- Carries the lower ends of a lead screw and a guide rod at the left of a small printer's frame.
- Datum: the screw's axis at the rail's top face; x outward, y to the rear, z up, in mm.
- Rail: top face from x = -22 to -2; outer side at x = -2, with an M5 slot nut at y = 2, z = -10.
- Upright: front face at y = 20, with an M5 slot nut at x = -12, z = 5.
- A bearing housing lies on top at z = 10, held by M3 screws at (-5, 15.5) and (11, 14.5). Its 22 mm bearing is open below: the outer ring needs support, and the inner ring, 12.5 mm across, turns.
- The 8 mm rod stands at (16.5, -1) and ends at z = 4. The housing grips it.
- Side load on the rod: 38 N, 27 mm above the rail. The screw brings no thrust.
- 20 left-hand pieces a year.

Screw and rod stand outside the rail, so the bracket is a 10 mm plate that rests on the rail and reaches 24 mm out from the screw. One bolt alone would let it turn. A long M5 therefore runs back through the plate into the upright, and a 5 mm flange, hanging 18 mm down the rail's side, takes a second M5 at right angles to it.

The top face closes the bearing's seat. A recess 17 mm across and 1 mm deep keeps off the inner ring and still carries the outer one. The rod's hole is 8.4 mm, a free fit, because the housing locates the rod and a second tight seat would fight it. Two holes take inserts for the housing's screws.

It is printed in PETG on its top face, so that the face under the bearing is flat and the flange grows upward. The long bolt hole has a small 45° roof for that position.

CAD program (FreeCAD, mm):

```python
"""Lower Z bracket left. It is drawn right-handed, with x outward, and then mirrored: in the result, outward is -x."""

import FreeCAD as App
import Part
from FreeCAD import Vector

M5 = 5.5
INSERT_D, INSERT_DEEP = 4, 5.5                  # M3 heat-set insert
GRID = 20
FRAME_X = 85                                    # middle of rails and uprights
OUTER_X = FRAME_X + GRID / 2
RAIL_H = 40
RAIL_Z = 20
RAIL_TOP = RAIL_Z + RAIL_H
UPRIGHT_L = 250
TOP_Z = RAIL_TOP + UPRIGHT_L
BEARING_D = 22
SCREW_X = 97
Z_ROD, Z_ROD_L = (16.5, -1), 245                # from the screw, outward
Z_ROD_END_PLAY, Z_ROD_WAY_D = 1, 8.4            # the play is above the rod's upper end; the bearing housing grips the rod, and it is free in this bracket
LOWER_H, LOWER_FRONT, LOWER_FLANGE, LOWER_SIDE_Y = 10, -15, 5, 2
LOWER_OUTLINE = [(-22, 20), (-22, LOWER_FRONT), (14, LOWER_FRONT), (24, -5), (24, 13), (17, 20)]
MOUNT_SCREWS = [(-5, 15.5), (11, 14.5)]
X, Y, Z = Vector(1, 0, 0), Vector(0, 1, 0), Vector(0, 0, 1)
AXES = {"x": (Y, Z, X), "y": (X, Z, Y), "z": (X, Y, Z)}
ORIGIN = [(0, 0)]


def point(axis, u, v, along):
    """A point at a distance along the axis; u and v are the other two axes in their order."""
    u_way, v_way, way = AXES[axis]
    return u_way * u + v_way * v + way * along


def prism(axis, outline, span):
    points = [point(axis, u, v, min(span)) for u, v in outline]
    face = Part.Face(Part.makePolygon(points + points[:1]))
    return face.extrude(AXES[axis][2] * (max(span) - min(span)))


def block(x, y, z):
    return Part.makeBox(x[1] - x[0], y[1] - y[0], z[1] - z[0], Vector(x[0], y[0], z[0]))


def holes(axis, points, d, span):
    return [Part.makeCylinder(d / 2, max(span) - min(span), point(axis, u, v, min(span)), AXES[axis][2])
            for u, v in points]


def gable(axis, middle, width, high, span):
    """A 45 degree roof on a pocket's side toward -z, for pieces that are printed on their tops."""
    u, v = middle
    return prism(axis, [(u - width / 2, v), (u - width / 2 + high, v - high), (u + width / 2 - high, v - high), (u + width / 2, v)], span)


LOWER_FACE = OUTER_X - SCREW_X
Z_ROD_Z = TOP_Z - Z_ROD_END_PLAY - Z_ROD_L


def make_lower_z_bracket_right():
    bracket = prism("z", LOWER_OUTLINE, (0, LOWER_H))
    flange = block((LOWER_FACE, LOWER_FACE + LOWER_FLANGE), (LOWER_FRONT, 20), (-GRID + 2, 0))
    bracket = bracket.fuse(flange).removeSplitter()
    cuts = holes("y", [(FRAME_X - SCREW_X, LOWER_H / 2)], M5, (LOWER_FRONT, 20))
    cuts.append(gable("y", (FRAME_X - SCREW_X, LOWER_H / 2 - 1.9), 3.9, 1.2, (LOWER_FRONT, 20)))
    cuts += holes("x", [(LOWER_SIDE_Y, -GRID / 2)], M5, (LOWER_FACE, LOWER_FACE + LOWER_FLANGE))
    cuts += holes("z", ORIGIN, BEARING_D - 5, (LOWER_H - 1, LOWER_H))              # clears the inner ring
    cuts += holes("z", [Z_ROD], Z_ROD_WAY_D, (Z_ROD_Z - RAIL_TOP, LOWER_H))
    cuts += holes("z", MOUNT_SCREWS, INSERT_D, (LOWER_H - INSERT_DEEP, LOWER_H))
    for tool in cuts:
        bracket = bracket.cut(tool)
    return bracket.removeSplitter()


piece = make_lower_z_bracket_right()

result = piece.mirror(Vector(0, 0, 0), X)
Part.show(result)
```
